Four small diaphragm pumps, 110 g each, shake the steel floor of a quiet laboratory instrument, and something has to go under each pump to soften this. The pump's flat foot is 20 x 80 mm with two holes 70 mm apart, and slips over M3 studs that stand 10.5 mm out of the floor; lock nuts hold the foot 1.7 mm above the floor. Salty buffer may drip there, fitting is by hand, and 8,000 pieces a year are needed.

A soft layer is wanted between a vibrating foot and a sheet-metal floor. I cut it on a steel-rule die from 2 mm soft closed-cell sponge of EPDM, a rubber that salty buffer doesn't attack; the closed cells don't soak it up either.

The pad has the foot's full outline, 20 x 80 mm with 3 mm corners. It is one piece to lay under the foot instead of a loose washer at each stud, and the pump rocks less on it. The 3.4 mm holes slip over the studs with 0.2 mm to spare all round, and the studs then keep the pad in place without glue.

Fitted at 1.7 mm, the sponge is squeezed by 0.3 / 2 = 15%. This keeps the pump from rattling. A pad of solid EPDM does that too, but hardly softens the shaking. Rubber with a modulus of about 2 MPa, squeezed by 15%, pushes back with 0.3 MPa, or 60 N on just 10 x 20 mm around each stud, while the pump weighs 1.1 N. So the foot stays hard against the nuts, and nearly all the vibration passes through the studs. Soft sponge, with a modulus of about 0.1 MPa, pushes back with 0.015 MPa, or 24 N on the whole pad. That still holds the foot against the nuts, so there must be rubber on that side too. I ask the designer of the pump's fastening for a 2 mm solid EPDM washer, 7 mm across with a 3.2 mm hole, on the foot under each nut, with a steel M3 washer on top of it. Pad, 2 mm foot, the two washers and the 4 mm nut then take 1.7 + 2 + 2 + 0.5 + 4 = 10.2 mm of the 10.5 mm studs. Modulus times area over thickness gives 0.1 x 1,570 / 2 = 79 N/mm for the pad, and 2 x 2 x 30 / 2 = 60 N/mm for the two rubber washers. On these the 110 g pump bounces at about 180 Hz, so buzz above about 250 Hz is softened, and slower shaking isn't. How much vibration still passes, above all the slow shaking at motor speed, is to be tested.

The model, in OpenSCAD:

```openscad
// Pump pad of soft closed-cell EPDM sponge. Drawn before the lock nuts squeeze it by 15%.

$fn = 96;

PUMP_HOLES = 70;
PAD_T = 2;
eps = 0.01;

module pad(width, height, radius) {
    offset(r = radius)
        square([width - 2 * radius, height - 2 * radius], center = true);
}

difference() {
    linear_extrude(height = PAD_T)
        pad(20, PUMP_HOLES + 10, 3);

    for (s = [-1, 1])
        translate([0, s * PUMP_HOLES / 2, -eps])
            cylinder(d = 3.4, h = PAD_T + 2 * eps);
}
```
